We need the chain wheel for a small four-wheel welding carriage. A chain takes the drive from the rear axle to the front one, with the same wheel at both ends, so 600 a year.

The chain is ISO 606 04C: 6.35 pitch, 3.3 rollers, 3.2 between the inner plates, plates 5.8 high. It has 60 links and the axles are 144.8 apart. Measure along the axle from the chain's middle plane. The frame's wall is 5 mm outboard of it; inboard there is room for 15 mm. The axle is 13.98 in diameter. Its key is 4 wide and 12 long with round ends, stands 1.5 proud, and is centred 4.5 inboard. Worst torque is 8 N m, in either direction. The wheel must not wander along the axle.

Two axle distances take 289.6 / 6.35 = 45.6 links, so 60 links leave 14 teeth on each wheel and a little slack. The pitch radius is then 14.27, and 8 N m pulls the chain with 560 N.

The toothed disc is 2.8 thick, which leaves 0.2 on each side between the plates. The hub goes inboard, as the wall leaves no room outboard. At 21 in diameter it passes 0.5 under the chain's plates where they cross the wheel as chords; 22 would leave no gap. It is 9 long, so the whole wheel covers the key's straight part. The key's side then bears 8 / 0.007 = 1140 N on 8 x 1.5 mm, or 95 MPa, which C45 takes without hardening.

The blank is turned, the teeth milled and the keyway broached. An M4 set screw, a quarter turn from the keyway, fixes the wheel along the axle.

The model, in build123d:

```python
"""Sprocket. z = 0 is the disc's outboard face, 1.4 outboard of the chain's middle plane; z points inboard."""

from math import cos, pi, radians, sin, tan
from build123d import *

UP = (0, 0, 1)
RIGHT = (1, 0, 0)
BACK = (0, 1, 0)
ON = (Align.CENTER, Align.CENTER, Align.MIN)
drill_point = 140
lead_in = 0.5
axle_d = 14
chain_pitch = 6.35
sprocket_teeth = 14
sprocket_r = chain_pitch / 2 / sin(pi / sprocket_teeth)
roller_d = 3.3
sprocket_od = 31.2
sprocket_t = 2.8
sprocket_hub_l = 9
hub_d = 21
HUB_KEY = (4, 12, 2.5, 1.8)


def place(point, way=UP, toward=None):
    """A location at the point with its z along the way, and its x toward the second direction."""
    return Location(Plane(point, x_dir=toward or (BACK if way[0] else RIGHT), z_dir=way))


def polar(r, angle):
    return r * cos(radians(angle)), r * sin(radians(angle))


class Block(BasePartObject):
    """A box between two values of x, of y and of z."""

    def __init__(self, xs, ys, zs, mode=Mode.ADD):
        spans = [sorted(span) for span in (xs, ys, zs)]
        super().__init__(Solid.make_box(*(b - a for a, b in spans), Plane([a for a, _ in spans])), mode=mode)


class Turned(BasePartObject):
    """An outline of (radius, z) corners, revolved about z."""

    def __init__(self, corners, mode=Mode.ADD):
        outline = Wire.make_polygon([(r, 0, z) for r, z in corners])
        super().__init__(Solid.revolve(Face(outline), 360, Axis.Z), mode=mode)


def point_depth(d):
    return d / 2 / tan(radians(drill_point / 2))


class Drilled(Turned):
    """A hole below the face: blind ones end in the drill's point."""

    def __init__(self, d, depth, blind=False):
        super().__init__([(0, 0), (d / 2, 0), (d / 2, -depth), (0, -depth - blind * point_depth(d))], Mode.SUBTRACT)


class Seat(Turned):
    """A fitted bore below the face, with a lead-in at its mouth, and at its far end too if it is open there."""

    def __init__(self, d, depth, open_end=False):
        far = [(d / 2, lead_in - depth), (d / 2 + lead_in, -depth)] if open_end else [(d / 2, -depth)]
        super().__init__([(0, 0), (d / 2 + lead_in, 0), (d / 2, -lead_in), *far, (0, -depth)], Mode.SUBTRACT)


def keyway(key, bore_d, zs):
    Block((0, bore_d / 2 + key[3]), (-key[0] / 2, key[0] / 2), zs, Mode.SUBTRACT)


def hub_bore(key, zs, set_z):
    """The keyed bore of a wheel on a 14 mm shaft, with a set screw a quarter turn from the key."""
    with Locations((0, 0, zs[1])):
        Seat(axle_d, zs[1] - zs[0], True)
    keyway(key, axle_d, zs)
    with Locations(place((0, hub_d / 2, set_z), BACK)):
        Drilled(4, hub_d / 2)


seat, opening = roller_d / 2 + 0.07, 28
with BuildPart() as sprocket:
    with BuildSketch():
        Circle(sprocket_od / 2)
        with PolarLocations(sprocket_r, sprocket_teeth, start_angle=90):
            Circle(seat, mode=Mode.SUBTRACT)
            touch, run_out = Vector(polar(seat, 90 + opening)), Vector(polar(4, opening))
            Polygon((touch.X, -touch.Y), ((touch + run_out).X, -(touch + run_out).Y), touch + run_out, touch, align=None, mode=Mode.SUBTRACT)
    extrude(amount=sprocket_t)
    Cylinder(hub_d / 2, sprocket_t + sprocket_hub_l, align=ON)
    hub_bore(HUB_KEY, (0, sprocket_t + sprocket_hub_l), sprocket_t + sprocket_hub_l - 3.5)

result = sprocket.part
```
